A 9 kg instrument is lifted onto a chamber by hand, and two removable studs have to lead it on straight and then locate it. Measured from the chamber's floor, each stud fits a hole 8 H7, 10 mm deep, with an M5 thread beyond. The instrument's leg has an 8.6 mm hole, and its base plate an 8 H7 bore from 38.1 to 43.1 mm, with the plate's top at 50.8. For the second stud that bore is a slot, 8 mm wide and 8.6 long, in line with the first. The stud must be in the leg before the leg's end is within 40 mm of the floor, be removable with the instrument in place, and travel screwed into an M5 hole in a 12.7 mm plate. We need 400 a year.

I start with length. The body is 75 mm long; 10 sit in the floor, so 65 stand proud and the leg is caught 25 mm before the critical height. The last 7 mm taper to a 4 mm tip, which still finds an 8.6 mm hole when it is about 2 mm off.

The body is 7.96 mm, so it slides in the 8 H7 holes with at least 0.04 mm. An M5 end 9 mm long pulls its shoulder down; a 3.8 mm neck behind the thread lets the shoulder seat.

A 3 mm cross hole takes a tommy bar. It is 63 mm up the body, or 53 above the floor, so its lower edge clears the base plate's top by 0.7 mm and the stud can be unscrewed in place.

303 stainless turns cleanly and needs no plating that would upset the fit. Thread and nose are turned, the hole is drilled, and the body is then ground centreless.

The model, in build123d:

```python
"""Guide stud. It travels screwed into the base plate. Moved to the chamber's floor it stands 65 high, leads the unit on and off, and stays as its dowel.

z = 0 is the shoulder, 10 below the chamber's floor.
"""

from build123d import *

PILOT_PLAY = 0.04  # of a spigot or stud that locates
LEAD_IN = 0.6
GUIDE_D = 8
STUD_L, STUD_NOSE, STUD_THREAD, STUD_NECK, STUD_BAR_D, STUD_BAR_Z = 75, (4, 7), (5, 9), (3.8, 1.6), 3, 63
FRONT = (0, -1, 0)
ON_BASE = (Align.CENTER, Align.CENTER, Align.MIN)


def shifted(spots, way, by=1):
    return [Vector(spot) + Vector(way) * by for spot in spots]


def facing(spots, way, rise=0):
    """A place at each point, raised along way, with its z axis that way."""
    return [Plane(spot, z_dir=way).location for spot in shifted(spots, way, rise)]


def drill(spots, way, d, depth):
    with Locations(*facing(spots, way)):
        Cylinder(d / 2, depth, align=ON_BASE, mode=Mode.SUBTRACT)


def rims(piece, *circles):
    """A turned piece's edges, each named by (diameter, z)."""
    rounds = piece.edges().filter_by(GeomType.CIRCLE)
    return [min(rounds, key=lambda e: abs(e.radius - d / 2) + (e.arc_center - Vector(0, 0, z)).length) for d, z in circles]


def half_section(points):
    """A turned piece's outline, as (radius, z)."""
    with BuildSketch(Plane.XZ) as outline:
        with BuildLine():
            Polyline(*points, close=True)
        make_face()
    return outline.sketch


radius, (tip, nose), (size, long), (neck, wide) = (GUIDE_D - PILOT_PLAY) / 2, STUD_NOSE, STUD_THREAD, STUD_NECK
with BuildPart() as stud:
    revolve(half_section([(0, -long), (size / 2, -long), (size / 2, -wide), (neck / 2, -wide), (neck / 2, 0), (radius, 0),
                          (radius, STUD_L - nose), (tip / 2, STUD_L), (0, STUD_L)]), Axis.Z)
    chamfer(rims(stud, (size, -long)), LEAD_IN)
    drill([(0, radius, STUD_BAR_Z)], FRONT, STUD_BAR_D, GUIDE_D)  # for a tommy bar

result = stud.part
```
